On the front of a racing quadcopter's flat top plate, an action camera must sit tilted up 9 degrees and come off without tools. It weighs 70 g and is 24 deep, 59 wide and 41 mm high; a strap 20 mm wide and 1.2 mm thick goes round it, beside the lens, which is 23 mm across at its foot and sits 16.7 mm left of the camera's middle. From the plate's centre, X forward, M3 screws with 6 mm washers enter posts at X 81.7, Y ±15.9 and X 30, Y ±17. The battery ends at X 24, with its leads above. The same piece carries two receiver antenna tubes, 3.2 mm across, leaning back and outward at about 40 degrees above level and pointing different ways. Their thin wires come up from below, past the plate's edge at Y ±23.7. Make 300 a year, without moulds, for outdoor use.

Ramp, strap tunnel and two slanted sockets in one piece would need a mould with several slides, so I print it in PETG on its flat base, with supports only where the tunnel and overhangs need them.

The base is 60 x 41 mm and 2 mm thick, long enough to reach all four screws. The ramp rises at 9 degrees to 7.4 mm under the camera's front edge. Below it a tunnel 21 mm wide and 1.6 mm high passes the strap, which comes up through slots at the camera's heel and front edge and so pulls straight down. Tunnel and slots lie 5 mm right of the middle, so that the strap, centred in them, passes 0.2 mm beside the lens. A raised tongue, 24 mm wide, runs ahead of the camera between the front screws, whose washers get 6.4 mm of room.

The sockets are 7 mm across, bored 3.4 mm and 6.5 mm deep for gluing. They stand at Y ±25, outside the plate's edge, so a 2 mm hole brings each wire straight up. The tubes point about 49 degrees apart. The back edge has a notch 6 mm deep and 22 mm wide.

CAD program (FreeCAD, mm):

```python
"""Camera wedge. Ramp for the action camera, with a tunnel for its strap and two antenna sockets."""

import math
import FreeCAD as App
import Part
from FreeCAD import Vector

M3_CLEAR = 3.4
END_POST, MID_POST = (81.7, 15.9), (30, 17)
WINDOW_R = 1.5
WEDGE_X, WEDGE_W, WEDGE_T, WEDGE_R = (25.5, 85.5), 41, 2, 4
CAMERA_FOOT, CAMERA_TILT = (69.5, 7.4), 9  # the action camera's lower front edge: x, and height over the top plate
RAMP_X, RAMP_CREST, RAMP_NOSE, RAMP_NOSE_H = 42, 70.5, 74.5, 5
TONGUE_W = 24
STRAP_W = 20
STRAP_PLAY = 0.5
CAMERA_STRAP_Y = -5
TUNNEL_H, STRAP_SLOT, SLOT_UNDER, HEAD_ROOM = 1.6, 2.4, 0.1, 6.4
WEDGE_NOTCH = (6, 22)
SOCKET_Y, SOCKET_Z = 25, 9  # the floors of the antenna sockets
SOCKETS = {1: (27.5, 43, 131), -1: (25, 39, 162)}  # left and right: x, degrees up, and degrees round from +X
SOCKET_D, SOCKET_DEPTH, SOCKET_TAIL, SOCKET_WAY, SOCKET_FOOT_D = 7, 6.5, 19, 2, 10
TUBE_D = 3.2
TUBE_PLAY = 0.2
ACTION = (24, 59, 41)


def polar(r, degrees):
    return r * math.cos(math.radians(degrees)), r * math.sin(math.radians(degrees))


def four(x, y):
    """A place and its mirror images."""
    return sorted({(sx * x, sy * y) for sx in (1, -1) for sy in (1, -1)}, reverse=True)


def rounded_plate(x, length, width, radius):
    """A plate of the wedge's thickness, centred on (x, 0), with a radius at each corner."""
    plate = Part.makeBox(length, width, WEDGE_T, Vector(x - length / 2, -width / 2, 0))
    return plate.makeFillet(radius, [e for e in plate.Edges if e.BoundBox.ZLength > WEDGE_T / 2])


POSTS = four(*END_POST) + four(*MID_POST)
WEDGE_SCREWS = [p for p in POSTS if p[0] > 0]


def socket_plane(side):
    """The floor of an antenna socket, in the wedge's frame; its normal is the tube's axis."""
    x, angle, sweep = SOCKETS[side]
    level, rise = polar(1, angle)
    return Vector(x, side * SOCKET_Y, SOCKET_Z), Vector(*polar(level, side * sweep), rise)


# the action camera, in the wedge's frame
ON_RAMP = App.Placement(Vector(CAMERA_FOOT[0], 0, CAMERA_FOOT[1]), App.Rotation(Vector(0, 1, 0), -CAMERA_TILT))
CAMERA_HEEL = ON_RAMP.multVec(Vector(-ACTION[0], 0, 0)).x


def ramp(x):
    return x, -WEDGE_W / 2, CAMERA_FOOT[1] + (x - CAMERA_FOOT[0]) * math.tan(math.radians(CAMERA_TILT))


strap_room = STRAP_W + 2 * STRAP_PLAY
slots = CAMERA_HEEL - STRAP_SLOT / 2 + SLOT_UNDER, CAMERA_FOOT[0] + STRAP_SLOT / 2 - SLOT_UNDER

plate = rounded_plate(sum(WEDGE_X) / 2, WEDGE_X[1] - WEDGE_X[0], WEDGE_W, WEDGE_R)
plate = plate.cut(rounded_plate(WEDGE_X[0], 2 * WEDGE_NOTCH[0], WEDGE_NOTCH[1], WINDOW_R))

profile = Part.makePolygon([
    Vector(RAMP_X, -WEDGE_W / 2, 0),
    Vector(RAMP_NOSE, -WEDGE_W / 2, 0),
    Vector(RAMP_NOSE, -WEDGE_W / 2, RAMP_NOSE_H),
    Vector(*ramp(RAMP_CREST)),
    Vector(*ramp(RAMP_X)),
    Vector(RAMP_X, -WEDGE_W / 2, 0),
])
ramp_body = Part.Face(profile).extrude(Vector(0, WEDGE_W, 0))

crest_z = ramp(RAMP_CREST)[2]
tongue = Part.makeBox(WEDGE_X[1] - RAMP_CREST, TONGUE_W, crest_z, Vector(RAMP_CREST, -TONGUE_W / 2, 0))
tongue = tongue.makeFillet(WEDGE_R, [
    e for e in tongue.Edges
    if e.CenterOfMass.x > WEDGE_X[1] - 0.01 and e.CenterOfMass.z > crest_z - 0.01
])

below = Part.makeBox(200, 200, 50, Vector(-50, -100, -50))
solids = [ramp_body, tongue]
cuts = []
for side, (x, *_) in SOCKETS.items():
    floor, axis = socket_plane(side)
    foot = floor + axis * ((WEDGE_T - SOCKET_Z) / axis.z)
    solids.append(Part.makeCylinder(SOCKET_FOOT_D / 2, WEDGE_T, Vector(foot.x, foot.y, 0)))
    socket = Part.makeCylinder(SOCKET_D / 2, SOCKET_DEPTH + SOCKET_TAIL, floor - axis * SOCKET_TAIL, axis)
    solids.append(socket.cut(below))
    cuts.append(Part.makeCylinder((TUBE_D + TUBE_PLAY) / 2, SOCKET_DEPTH, floor, axis))
    cuts.append(Part.makeCylinder(SOCKET_WAY / 2, SOCKET_Z + SOCKET_WAY / 2, Vector(x, side * SOCKET_Y, 0)))  # for the antenna wire

wedge = plate.multiFuse(solids).removeSplitter()

strap_y = CAMERA_STRAP_Y - strap_room / 2
cuts.append(Part.makeBox(slots[1] - slots[0], strap_room, TUNNEL_H, Vector(slots[0], strap_y, 0)))
for x in slots:
    cuts.append(Part.makeBox(STRAP_SLOT, strap_room, 2 * CAMERA_FOOT[1], Vector(x - STRAP_SLOT / 2, strap_y, 0)))
for x, y in WEDGE_SCREWS:
    cuts.append(Part.makeCylinder(M3_CLEAR / 2, WEDGE_T, Vector(x, y, 0)))
    cuts.append(Part.makeCylinder(HEAD_ROOM / 2, CAMERA_FOOT[1], Vector(x, y, WEDGE_T)))  # room for the screws' heads

for tool in cuts:
    wedge = wedge.cut(tool)

result = wedge.removeSplitter()
Part.show(result)
```
